An 80 g lithium battery stands in a pocket in a robot that is carried about and knocked against window frames. It must neither rattle nor be pressed on hard edges. One of these parts goes under it and an identical one on top.

- The pocket is 70.8 x 18.8 mm. Heights are from its floor.
- The battery is 70 x 18 mm and 35 mm high, with all edges rounded by 2 mm. It should stand with its lower face at 2 to 3 mm.
- Two cross-shaped ribs, 1.4 mm thick, come down to 39.2 mm when the housing is closed. They stand 20 mm to each side of the middle and are 12 x 14 mm overall.
- Both parts must stay in place while the line worker closes the housing.
- 60,000 a year.

The battery leaves 4.2 mm between floor and ribs, which two like pieces can share. I cut them from 3 mm self-adhesive foam. Closing the housing squeezes the pair by 1.8 mm, mostly the upper one under the narrow ribs. This keeps the battery under light load and takes up differences in its height.

It measures 60 x 14 mm. The 14 mm is the flat width left between the battery's rounded edges, so the foam bears evenly and doesn't curl over them. The length covers both ribs, whose outer ends are 26 mm from the middle, and spreads their thin edges over the battery's skin. It also leaves about 5 mm free at each end of the pocket, so it needn't be placed exactly.

The corners are rounded by 2 mm. A plain outline needs only a simple steel-rule die, and the adhesive holds each piece until the housing is shut.

The part in CadQuery (millimetres):

```python
"""Battery cushion."""

import cadquery as cq

FOAM_R = 2
CUSHION = (60, 14, 3)

result = (
    cq.Workplane("XY")
    .box(*CUSHION, centered=(True, True, False))
    .edges("|Z")
    .fillet(FOAM_R)
)
```
